Front plate of a 200 A main breaker: it stops the handle, keeps the trip button in and shields the operator from arc gas.
- Datum: breaker's middle; x across, y toward the line end, z out from the cover's front, which is 114.3 mm wide.
- Screws: heads 5.5 x 2.4 mm at (±51.5, -46.3) and (±38.1, 47.5), over cover recesses 2 mm deep.
- Handle: axis at y = -12, z = -28.3; stop it at 19.4 degrees each way. Knob 9.6 wide, 6.5 thick, tapering 1 degree a side. A shield of 33 mm radius, 16 mm wide and reaching 43.5 degrees to either side of the knob, turns with it.
- Handle lock: enters two 3 mm holes at (±5.2, 12.5) in the front.
- Button: 6.5 x 7.5 mm at (-4.5, 31), front at z = 7.7, stroke 3.5. Its side lips stop at z = 2.7.
- Springs and a slide move behind, within x = -12 to 10, y = -37 to 37.2, up to z = 5.
- 6,000 a year; must be flame retardant.

Most of this plate can be thin, but the handle's springs need depth. The plate is 2.2 mm thick and carries a hollow bezel, 29.4 x 82 mm, whose underside lies at z = 5.2, just clear of the moving parts. Flame-retardant polycarbonate is tough enough for a handle that knocks against its stops, and injection moulding forms slot, collar and pads in one shot.

The slot is 10.4 x 32 mm at the front. Its end walls lean 18.4 degrees, the handle's 19.4 less the knob's 1 degree of taper, so the knob lands flat and not on an edge. Behind, the slot's walls reach down to within 0.3 mm of the turning shield and leave the gas little way out of the slot. At full throw, where the handle stands while the breaker is on, the shield's trailing end stops 0.6 mm short of the slot's end wall, so this slit is open when a fault strikes. A short-circuit test must show whether that is tight enough.

The two holes for the handle lock run through into the hollow bezel, past the shield, and left open they would let gas out beside the operator's hand. So one cap closes both behind. It is moulded apart, of the same polycarbonate, and glued to the bezel's underside, where the gas presses it on. It measures 17 x 8 mm outside, about (0, 12.5), has walls and floor 1 mm thick and reaches down to z = 1. That leaves the lock 3.2 mm of depth to hook behind the front; from straight blind holes it would pull out. Neither the springs nor the slide come there, but the slide passes 0.5 mm beside the cap, so a jig places it for gluing.

A collar guides the button over 5 mm of depth with 0.2 mm of play, and its lower edge holds the lips. Once the button is pressed home only 1.5 mm of that is left, so on the load side a wall runs on down to the cover and takes the slide's push.

Pads 2 mm deep fill the cover's recesses. They leave 1.5 mm of plastic under the screw heads, which lie 0.3 mm below the surface.

The part in CadQuery (millimetres):

```python
"""Breaker face. The screwed-on front plate. Its hollow bezel stops the handle and houses the push-to-trip button.
Here z = 0 is the breaker's back, 64.3 behind the cover's front."""

import math
import cadquery as cq

SIDES = (-1, 1)
DRAFT = 0.5
POLE = 38.1
CASE_W = 114.3
CASE_X = CASE_W / 2
END_H = 64.3
FACE_H = 66.5
BEZEL_H = 72
FACE_Y, SLOT_Y0, SLOT_Y1, SLOT_X = 51, -28, 4, 5.2
SUNK_H = 62.3
FACE_SEAT_H = 63.8
FACE_PAD = 5
OUTER_SCREW_X, UPPER_SCREW_Y = 51.5, 47.5
FACE_SCREWS = [(s * x, y) for x, y in ((OUTER_SCREW_X, -46.3), (POLE, UPPER_SCREW_Y)) for s in SIDES]
BUTTON_X, BUTTON_Y, BUTTON_W, BUTTON_L = -4.5, 31, 6.5, 7.5
WELL_WALL = 1.8
BEZEL_T = 2.5
BEZEL_X = 14.7
BEZEL_Y = 41
UNDER_BEZEL = BEZEL_H - BEZEL_T
PLINTH, PLINTH_H, BEZEL_WALL, LOCK_HOLE_Y, LOCK_HOLE, FACE_SEAT_D = (-16.5, 16.5, -45, 43.5), FACE_H + 1.2, 2.4, 12.5, 3, 8
LOCK_CAP_W, LOCK_CAP_L, LOCK_CAP_T = 17, 8, 1
TAPPING_HOLE = 3.3
HANDLE_PIVOT = ((SLOT_Y0 + SLOT_Y1) / 2, 36)
KNOB_DRAFT = 1
APRON_X = 8
APRON_R = 33
APRON_PLAY = 0.3
SLIDE_X = -12
SLIDE_T = 3
SLIDE_PLAY = 0.2
BUTTON_TRAVEL = 3.5
BUTTON_LIP = (0.8, 1.2)
GUIDE_T = 1.4
HANDLE_THROW = 19.4


def tan(angle):
    return math.tan(math.radians(angle))


BUTTON_H = SUNK_H + BUTTON_TRAVEL


def block(x0, x1, y0, y1, z0, z1, draft=DRAFT, r=0):
    """A block with corner radius r; it narrows from z0 to z1."""
    sketch = cq.Sketch().rect(abs(x1 - x0), abs(y1 - y0))
    if r:
        sketch = sketch.vertices().fillet(r)
    middle = ((x0 + x1) / 2, (y0 + y1) / 2, z0)
    return cq.Workplane("XY", origin=middle).placeSketch(sketch).extrude(z1 - z0, taper=draft)


def pegs(places, d, z0, z1, draft=0):
    return cq.Workplane("XY", origin=(0, 0, z0)).pushPoints(places).circle(d / 2).extrude(z1 - z0, taper=draft)


def face_pads(play=0):
    """The face's screws pass through pads that are let into the cover. Each is (x0, x1, y0, y1)."""
    half = FACE_PAD + play
    return [(s * (x - half), s * end, t * (abs(y) - half), t * (FACE_Y + play))
            for (x, y), end, t in zip(FACE_SCREWS[1::2], (CASE_X - 0.2 + 5 * play, POLE + half), SIDES) for s in SIDES]


def on_bezel_rim(edge):
    """The level edges round the bezel's foot and top."""
    center = edge.Center()
    level = abs(edge.startPoint().z - edge.endPoint().z) < 0.01
    return level and abs(center.x) < BEZEL_X + 0.1 and abs(center.y) < BEZEL_Y + 0.1


x, y, lips = BUTTON_W / 2 + SLIDE_PLAY, BUTTON_L / 2 + SLIDE_PLAY, BUTTON_H + BUTTON_LIP[1]
guide = (SLIDE_X + SLIDE_T + SLIDE_PLAY, BUTTON_X + x + GUIDE_T, BUTTON_Y - y - GUIDE_T)
deep = BEZEL_H - END_H
lean, inset = deep * tan(HANDLE_THROW - KNOB_DRAFT), deep * tan(2 * DRAFT)

face = (
    block(-CASE_X + 0.2, CASE_X - 0.2, -FACE_Y, FACE_Y, END_H, FACE_H, draft=1, r=1)
    .union(block(*PLINTH, FACE_H, PLINTH_H, draft=20, r=3.5))
    .union(block(-BEZEL_X, BEZEL_X, -BEZEL_Y, BEZEL_Y, PLINTH_H, BEZEL_H, draft=6, r=2.5))
)
face = face.edges().filter(on_bezel_rim).fillet(0.8)
for pad in face_pads():
    face = face.union(block(*pad, END_H, SUNK_H, r=1))

# Room for the handle arm, and a collar that guides the button all round
face = face.cut(block(-BEZEL_X, BEZEL_X, -BEZEL_Y, BEZEL_Y, END_H, END_H + 1, r=2.5))
room = block(BEZEL_WALL - BEZEL_X, BEZEL_X - BEZEL_WALL, BEZEL_WALL - BEZEL_Y, BEZEL_Y - BEZEL_WALL, END_H + 1, UNDER_BEZEL, r=1)
face = face.cut(room.faces(">Z").edges().fillet(0.5))
face = face.union(block(*guide, BUTTON_Y + y + GUIDE_T, UNDER_BEZEL, lips))
face = face.union(block(*guide, BUTTON_Y - y, UNDER_BEZEL, END_H))
for end in (lips, BEZEL_H):
    flare = abs(end - UNDER_BEZEL) * tan(DRAFT)
    dx, dy = x + flare, y + flare
    face = face.cut(block(BUTTON_X - dx, BUTTON_X + dx, BUTTON_Y - dy, BUTTON_Y + dy, end, UNDER_BEZEL))

# The slot's walls reach down to the handle's shield, which shuts it against the arc's gas
face = face.union(block(-SLOT_X - WELL_WALL, SLOT_X + WELL_WALL, SLOT_Y0 - WELL_WALL, SLOT_Y1 + WELL_WALL, UNDER_BEZEL, END_H))
face = face.cut(cq.Workplane("YZ", origin=(-APRON_X, *HANDLE_PIVOT)).circle(APRON_R + APRON_PLAY).extrude(2 * APRON_X))
slot = (
    cq.Workplane("XY", origin=(0, (SLOT_Y0 + SLOT_Y1) / 2, BEZEL_H))
    .rect(2 * SLOT_X, SLOT_Y1 - SLOT_Y0)
    .workplane(offset=-deep)
    .rect(2 * (SLOT_X - inset), SLOT_Y1 - SLOT_Y0 - 2 * lean)
    .loft(ruled=True)
)
face = face.cut(slot)
face = face.cut(pegs([(s * SLOT_X, LOCK_HOLE_Y) for s in SIDES], LOCK_HOLE, BEZEL_H, UNDER_BEZEL))  # for a handle lock

# A cap, moulded apart and glued on, shuts both lock holes against the gas and leaves the lock room to hook behind the front
cap_x, cap_y = LOCK_CAP_W / 2, LOCK_CAP_L / 2
hook_x, hook_y = cap_x - LOCK_CAP_T, cap_y - LOCK_CAP_T
cap = block(-cap_x, cap_x, LOCK_HOLE_Y - cap_y, LOCK_HOLE_Y + cap_y, UNDER_BEZEL, END_H + 1)
cap = cap.cut(block(-hook_x, hook_x, LOCK_HOLE_Y - hook_y, LOCK_HOLE_Y + hook_y, UNDER_BEZEL, END_H + 1 + LOCK_CAP_T))
face = face.union(cap)
face = face.cut(pegs(FACE_SCREWS, TAPPING_HOLE, SUNK_H, FACE_SEAT_H))
face = face.cut(pegs(FACE_SCREWS, FACE_SEAT_D, FACE_H, FACE_SEAT_H, DRAFT))

result = face
```
